- Closes the nose end of a spraying drone's electronics bay and carries its lamp.
- It stands between two parallel plates, 40 mm apart and 3 mm thick. Each has two slots, 14.4 × 2.2 mm with round ends, centred 38 mm either side of the wall's middle.
- Two short walls end just behind it, up to 58 mm either side of the middle. It must cover their ends.
- The lamp weighs 6 g and sits on the outside. It has two M3 threads 14 mm apart on a level line 5 mm below mid-height, and two 1.4 mm wires leave between them.
- No load but the lamp, vibration and a washing hose. All edges are sealed with silicone at assembly.
- 300 a year.

Nothing loads this wall, so it only has to locate itself, keep water out and weigh little. I rout it from 2 mm phenolic laminate, which fits the 2.2 mm slots with room for sealant.

The body is 120 × 40 mm. It fills the gap between the plates and covers the short walls' ends by 2 mm at each side. Four tabs, 12 mm wide, drop into the slots, so the wall needs no screws of its own: the plates trap it. They are 2.8 mm high and stay just below the outer faces of the 3 mm plates.

A router can't cut a sharp inside corner. Each tab therefore has a round relief of 1.2 mm radius at each side of its root, and the wall's long edge can seat flat on the plate.

The lamp gets two 3.4 mm clearance holes and, between them, a 4 mm hole that passes both wires side by side. The silicone at the wall's edges doesn't seal these three holes, and a washing hose can drive water behind a lamp that sits dry, and through them into the bay. The lamp's back therefore gets an unbroken bead of silicone round all three, and the lamp is screwed on while the bead is wet.

The model, in CadQuery:

```python
"""End wall."""

import cadquery as cq

BODY_GAP = 40
WALL_T = 2
CLEAR = {3: 3.4, 4: 4.5, 5: 5.5}
WALL_L = 120
WALL_TABS = (-38, 38)
TAB_L, TAB_H, TAB_RELIEF = 12, 2.8, 1.2
LAMP_DROP, LAMP_SCREW_X, LAMP_LEAD_D = 5, 7, 4


def wall_outline(length, tabs):
    """A wall with tabs above and below, relieved at their roots for the cutter. A bead of silicone seals its edges."""
    outline = cq.Workplane("XY").moveTo(-length / 2, -BODY_GAP / 2)
    # Clockwise: up the left end and along the top, then down the right end and back along the bottom.
    for s in (1, -1):
        y = s * BODY_GAP / 2
        outline = outline.lineTo(-s * length / 2, y)
        for x in sorted(tabs, reverse=s < 0):
            a, b = x - s * TAB_L / 2, x + s * TAB_L / 2
            r = s * TAB_RELIEF
            outline = (
                outline.lineTo(a - 2 * r, y)
                .threePointArc((a - r, y - r), (a, y))
                .lineTo(a, y + s * TAB_H)
                .lineTo(b, y + s * TAB_H)
                .lineTo(b, y)
                .threePointArc((b + r, y - r), (b + 2 * r, y))
            )
        outline = outline.lineTo(s * length / 2, y)
    return outline.close()


# An unbroken bead of silicone on the lamp's back surrounds all three holes.
END_WALL_HOLES = {CLEAR[3]: [(-LAMP_SCREW_X, -LAMP_DROP), (LAMP_SCREW_X, -LAMP_DROP)], LAMP_LEAD_D: [(0, -LAMP_DROP)]}

part = wall_outline(WALL_L, WALL_TABS).extrude(WALL_T)
for d, places in END_WALL_HOLES.items():
    part = part.faces(">Z").workplane(origin=(0, 0, 0)).pushPoints(places).hole(d)

result = part
```
